- Keeps a wall away from one propeller of a 116 g quadcopter, over at least 25° each side of the arm's line.
- Datum: rotor axis at ground level; x outward along the arm, z up.
- Blades sweep a radius of 74.1 mm. They are nowhere below z 34, and near the tips nowhere below z 40.
- Mount: a round housing of 11 mm radius. Two pockets open outward, each from 2.9 to 5.4 mm off the centre line, z 19.2 to 21.5. Their inner ends at x 3.2 are open behind. Beyond x 8.4 they join in one slot. At x 3.2 they have 0.02 mm of play a side beyond these sizes, and they widen outward from there at 0.5° a side.
- It goes on and comes off by hand, without tools, many times.
- It should weigh about a gram and block little air.
- Light knocks from any side.
- 400,000 a year.

A guard that is pulled off for every packing needs a springy mount, so the material comes first. Each tongue is 1.9 mm thick and bends 0.5 mm over about 6 mm to let its barb pass. The strain is 1.5 x 1.9 x 0.5 / 6.15² = 4%, which PP takes again and again.

The barbs lead in at 20° and hold at 40°, so a firm pull releases them. They sit 0.25 mm up their slopes, which draws a curved collar against the housing and stops rattle.

Two spokes, 1.5 mm wide and up to 2.6 deep, carry the hoop. They are narrow seen from above, to block little air. The band is 4.4 x 1.4 mm at its crown, where it reaches 82 mm from the axis and passes 3.7 mm outside the blade tips. It stays below z 34, under the blades.

A small bow with two prongs joins the collar between the spokes. The mould's parting line climbs with the hoop, so no slide is needed.

CAD program (build123d, mm):

```python
"""Guard."""

import math
from itertools import accumulate
from build123d import *

DRAFT = 0.75  # bosses and core pins
END_DRAFT = 1.5  # sides of the hoop
POD_R = 11
GUARD = [(10, 6.1, 20.7, 1.5, 0, 2.4), (26, 15.8, 22.2, 1.5, 0, 2.6), (42, 25.5, 23.6, 1.5, 0, 2.6), (56, 34, 24.8, 1.5, 0, 2.6), (61, 36.8, 25.4, 1.6, 0.2, 2.6), (65.5, 37.3, 26.2, 2, 0.8, 2.4),
         (69.5, 34.5, 27.4, 2.9, 1.7, 1.9), (73.5, 28, 28.7, 3.7, 2.4, 1.5), (77.5, 17, 30.1, 4.2, 2.7, 1.4), (80, 0, 31, 4.4, 2.7, 1.4)]
COLLAR_R, COLLAR_Z, COLLAR_SPAN = (POD_R, 12.3), (19, 22), 42
TONGUE_X, TONGUE_Y, TONGUE_Z, TONGUE_TAPER = (1.2, 9), (3.5, 5.4), (19.2, 21.5), 0.5
SLEEVE_X = 3.2
BARB, BARB_LEAD, BARB_HOLD = 0.5, 20, 40  # height, and the slopes going in and coming out
BARB_PRELOAD = 0.25  # the barbs sit this far up their slopes, and so draw the collar against the housing
BRACKET_ROOT, BRACKET_END, BRACKET_DEPTH, PRONG_TIP = (11.2, 3.4, 20.6), (29.6, 4.2, 23.6), (2.6, 1.3), 17


def even(rows, count, sizes=4):
    """Rows at even steps, on curves that pass through the given ones and never overshoot them."""
    steps = [math.hypot(b[0] - a[0], max(abs(v - u) for u, v in zip(a[1:sizes], b[1:sizes]))) for a, b in zip(rows, rows[1:])]
    rates = [[(v - u) / h for u, v in zip(a, b)] for a, b, h in zip(rows, rows[1:], steps)]
    slopes = [rates[0], *([2 * p * q / (p + q) if p * q > 0 else 0 for p, q in zip(a, b)] for a, b in zip(rates, rates[1:])), rates[-1]]
    out = []
    for i in range(count):
        s, k = i * sum(steps) / (count - 1), 0
        while k < len(steps) - 1 and s > steps[k]:
            s, k = s - steps[k], k + 1
        t, h = s / steps[k], steps[k]
        out.append([(1 + 2 * t) * (1 - t) ** 2 * a + t * (1 - t) ** 2 * h * p + t * t * (3 - 2 * t) * b + t * t * (t - 1) * h * q for a, b, p, q in zip(rows[k], rows[k + 1], slopes[k], slopes[k + 1])])
    return out


def guard_path():
    """Stations along the guard's hoop: (point, way to the outside, width, fall, thickness)."""
    rows = GUARD + [(x, -y, *rest) for x, y, *rest in GUARD[-2::-1]]
    run = [0, *accumulate(math.dist(a[:2], b[:2]) for a, b in zip(rows, rows[1:]))]
    path = Edge.make_spline([r[:3] for r in rows], parameters=run).geom_adaptor()
    for s, _, *sizes in even([(s, 0, *r[3:]) for s, r in zip(run, rows)], 55, 2):
        ahead = path.DN(s, 1)
        yield Vector(path.Value(s)), Vector(-ahead.Y(), ahead.X(), 0).normalized(), *sizes


def hoop():
    lean = math.tan(math.radians(END_DRAFT))
    return Solid.make_loft([Wire.make_polygon([p + out * (a * (width - b * thick * lean) / 2) + Vector(0, 0, (b * thick - a * fall) / 2) for a, b in ((-1, 1), (1, 1), (1, -1), (-1, -1))]) for p, out, width, fall, thick in guard_path()])


def polar(r, angle, z=0):
    return Vector(r * math.cos(math.radians(angle)), r * math.sin(math.radians(angle)), z)


def slope(degrees):
    return math.tan(math.radians(degrees))


def rod(d, z0, z1, at=(0, 0)):
    return Solid.make_cylinder(d / 2, abs(z1 - z0), Plane((*at[:2], min(z0, z1))))


def peg(d, tip, root, at=(0, 0), draft=DRAFT):
    """A round boss or core pin, d across at the height tip, that thickens toward its root."""
    length = abs(tip - root)
    return Solid.make_cone(d / 2 + length * math.tan(math.radians(draft)), d / 2, length, Plane((*at[:2], root), z_dir=(0, 0, tip - root)))


def rib(xs, ys, tip, root, draft=0.6):
    """A rib that spans xs and ys at the height tip, and thickens toward its root."""
    (x0, x1), (y0, y1), grow = sorted(xs), sorted(ys), abs(tip - root) * math.tan(math.radians(draft))
    return Solid.make_loft([Wire.make_polygon([(x0 - g, y0 - g, z), (x1 + g, y0 - g, z), (x1 + g, y1 + g, z), (x0 - g, y1 + g, z)]) for g, z in ((grow, root), (0, tip))], ruled=True)


def sector(rs, zs, start, end):
    """A piece of a ring about z, between two angles."""
    face = Face(Wire.make_polygon([polar(r, start, z) for r, z in ((rs[0], zs[0]), (rs[1], zs[0]), (rs[1], zs[1]), (rs[0], zs[1]))]))
    return Solid.revolve(face, end - start, Axis.Z)


def fork(start, end, play=0.0, give=0.0):
    """The guard's two tongues and their web from x = start to end, tapering toward the tips. With play, and give on their inner sides: the way that they take in the housing."""
    def bar(ys, x):
        grow = play + (x - SLEEVE_X) * slope(TONGUE_TAPER)
        return rib((ys[0] - grow, ys[1] + grow), (TONGUE_Z[0] - grow, TONGUE_Z[1] + grow), x, end, TONGUE_TAPER).moved(Location(Plane.YZ))
    inner, outer = TONGUE_Y[0] - give, TONGUE_Y[1]
    return bar((-outer, outer), TONGUE_X[1] - give).fuse(bar((inner, outer), start), bar((-outer, -inner), start))


def bracket_rod(side, wide=1.4, below=0.5, above=0.5):
    return Solid.make_loft([Wire.make_polygon([(x, side * y + a * wide / 2, z + b * deep) for a, b in ((-1, -below), (1, -below), (1, above), (-1, above))])
                            for (x, y, z), deep in zip((BRACKET_ROOT, BRACKET_END), BRACKET_DEPTH)], ruled=True)


x, y, z = BRACKET_END
with BuildPart() as part:
    add([sector(COLLAR_R, COLLAR_Z, -COLLAR_SPAN, COLLAR_SPAN), hoop()])
    with BuildSketch(Plane.XY.offset(z - 0.5)):  # bow of the pronged bracket
        SlotArc(Edge.make_three_point_arc((x + 1.1, -y - 1.8), (x - 1.1, 0), (x + 1.1, y + 1.8)), 1)
    extrude(amount=1)
    for side in (1, -1):
        add([bracket_rod(side), rod(2.4, z - 0.8, z + 0.8, (x, side * y)), peg(1, PRONG_TIP, z, (x, side * y), 1)])
    add(fork(TONGUE_X[0], POD_R + 1) & rod(sum(COLLAR_R), *COLLAR_Z))
    with BuildSketch(Plane.XY.offset(TONGUE_Z[0] + 0.2)):  # barbs
        face, heel = TONGUE_Y[1], SLEEVE_X + BARB_PRELOAD
        crest = heel - BARB / slope(BARB_HOLD)
        Polygon((heel, face - 0.5), (heel, face), (crest, face + BARB), (crest - 0.2, face + BARB), (TONGUE_X[0], face + BARB - (crest - 0.2 - TONGUE_X[0]) * slope(BARB_LEAD)), (TONGUE_X[0], face - 0.5), align=None)
        mirror(about=Plane.XZ)
    extrude(amount=TONGUE_Z[1] - TONGUE_Z[0] - 0.4)

result = part.part
```
